People reach into an incubator's chamber while its 120 mm fan may still be turning, so the fan's intake needs a guard that keeps out a 12 mm test finger and lets the air through. Relative to the fan's axis and the front of the flat panel on which the guard lies, the intake is a 116 mm hole, the blades begin 4.5 mm behind the panel's front, the hub is 44 mm across, 4.8 mm screws stand at the corners of a 105 mm square, and a probe begins 68 mm to one side. It lives in moving air of 3 to 70 °C, is wiped with 70% ethanol, and is needed 400 times a year.

The gaps decide this part: they must be narrow enough for fingers and wide enough for air. Eight rings, each 2 mm wide, surround a 26 mm disc with 4 mm between them. Gaps of 6 mm would be too wide. A 12 mm ball would dip only 6 - √(6² - 3²) = 0.8 mm into such a gap, but the test finger tapers toward its tip and a real fingertip is soft, so both go deeper. ISO 13857 asks for 10 mm between a slot of this width and the danger behind it, and the blades lie only 5.5 mm behind the guard's front. For gaps of 4 mm, 2 mm is enough.

About 6,250 of the intake's 10,570 mm² stay open, where six rings with 6 mm gaps would leave about 7,100 mm². The disc covers only part of the hub, where no air passes anyway.

The outermost ring has a radius of 61 mm and rests on the panel round the 58 mm radius of the hole. Two crossed spokes, 5 mm wide, tie the rings together and run out to the four screws, where 12 mm eyes have 5.3 mm holes. The probe stays clear by 7 mm.

The guard is flat, so a laser cuts it whole from 1 mm 304 with no welded wires. It is then powder-coated black. How far the rings give under a hard push is to be tested.

CAD program (CadQuery, mm):

```python
"""Fan guard."""

import cadquery as cq

GAUGE = 1
FAN_Z = 1711
FAN_PITCH = 105
FAN_SCREWS = [(i * FAN_PITCH / 2, FAN_Z + k * FAN_PITCH / 2) for i in (-1, 1) for k in (-1, 1)]

corners = [(x, z - FAN_Z) for x, z in FAN_SCREWS]

guard = cq.Workplane("XY").circle(13).extrude(GAUGE)
for r in range(61, 18, -6):  # gaps of 4 keep fingertips off the blades
    guard = guard.union(cq.Workplane("XY").circle(r).circle(r - 2).extrude(GAUGE))
for a in (45, -45):
    bar = cq.Workplane("XY").rect(148, 5).extrude(GAUGE)
    guard = guard.union(bar.rotate((0, 0, 0), (0, 0, 1), a))
guard = guard.union(cq.Workplane("XY").pushPoints(corners).circle(6).extrude(GAUGE))
guard = guard.cut(cq.Workplane("XY").pushPoints(corners).circle(2.65).extrude(GAUGE))

result = guard
```
